We need the middle gear of a small reduction train, used in both wheel drives and the side brush drive of a floor robot. It turns freely on a fixed 2 mm steel pin between two thrust faces 7.8 mm apart. Heights count from the lower one.

It is driven by an acetal pinion, module 0.5, 15 teeth, shift +0.3, at 14 mm centre distance, height 3.2 to 7.6. It drives an acetal wheel, module 0.6, 42 teeth, shift -0.3, at 16.8 mm, height 0.2 to 3.2.

Two neighbours limit it. The driving gear also has a wheel of 8.35 mm tip radius, height 0.2 to 3.2. The driven one has a pinion of 5.84 mm tip radius, height 3.2 to 7.6. Peak torque is 0.073 N m at about 670 rpm, greased. Yearly need: 600,000.

The centre distances settle the teeth: 2 x 14 / 0.5 - 15 = 41 on the large wheel, and 2 x 16.8 / 0.6 - 42 = 14 on the pinion. Shifts of -0.3 and +0.3 mirror those of the mates, so the distances stay standard and the small pinion gets thicker roots.

Both mates are acetal, so this gear is PA6; unlike plastics wear less on each other. It is moulded in one piece, with a 2.12 mm bore.

The wheel is 4 mm wide and the pinion 3.4 mm long, 7.4 mm in all, which leaves 0.4 mm of end play. The wheel passes the neighbouring pinion with 0.36 mm to spare, and the pinion clears the neighbouring wheel by 0.67 mm.

At peak, the pinion's teeth carry 0.073 / 0.0042 = 17 N. Over 3 mm of contact, with a form factor of about 0.3, that is 32 MPa, acceptable for short peaks. A recess thins the wheel's web to 2.2 mm, for more even cooling.

The model, in CadQuery:

```python
"""Second gear. Its z = 0 lies 3.1 mm below the lower thrust face."""

from math import acos, cos, degrees, pi, radians, sin, tan
import cadquery as cq


def toward(radius, angle):
    return radius * cos(radians(angle)), radius * sin(radians(angle))


WHEEL_STAGES = [(0.5, 12, 32), (0.5, 15, 41), (0.6, 14, 42), (0.8, 12, 33)]
SHIFT, BACKLASH = 0.3, 0.16
CASE_H = 14
INNER_LAYER, OUTER_LAYER = (3.3, 6.3), (6.7, 10.7)
PIN_D = 2
HUB_D = 5


def teeth(module, count, shift, z0, z1, gap_at_180=False):
    """Involute spur teeth, 20 degrees."""
    pitch = module * count / 2
    base, tip, root = pitch * cos(radians(20)), pitch + module * (1 + shift), pitch - module * (1.25 - shift)
    involute = lambda r: tan(acos(base / r)) - acos(base / r)
    half = lambda r: degrees((pi / 2 + 2 * shift * tan(radians(20)) - BACKLASH / 2) / count + involute(pitch) - involute(r))
    middle = (base + tip) / 2
    profile = cq.Workplane("XY", origin=(0, 0, z0))
    for k in range(count):
        a = (180 + 180 / count) * gap_at_180 + 360 * k / count
        start = toward(root, a - half(base))
        profile = profile.lineTo(*start) if k else profile.moveTo(*start)
        profile = (
            profile.lineTo(*toward(base, a - half(base)))
            .threePointArc(toward(middle, a - half(middle)), toward(tip, a - half(tip)))
            .lineTo(*toward(tip, a + half(tip)))
            .threePointArc(toward(middle, a + half(middle)), toward(base, a + half(base)))
            .lineTo(*toward(root, a + half(base)))
        )
    return profile.close().extrude(z1 - z0)


driven, driving = WHEEL_STAGES[1:3]
module, _, count = driven

# A wheel whose web is thinned from one side.
wheel = teeth(module, count, -SHIFT, *OUTER_LAYER, gap_at_180=True)
web = OUTER_LAYER[0] + 2.2
recess = (
    cq.Workplane("XY", origin=(0, 0, web))
    .circle(module * (count - 8) / 2)
    .circle(HUB_D / 2)
    .extrude(OUTER_LAYER[1] - web)
)

pinion = teeth(driving[0], driving[1], SHIFT, INNER_LAYER[0], OUTER_LAYER[0])
bore = cq.Workplane("XY").circle((PIN_D + 0.12) / 2).extrude(CASE_H)

result = wheel.cut(recess).union(pinion).cut(bore)
```
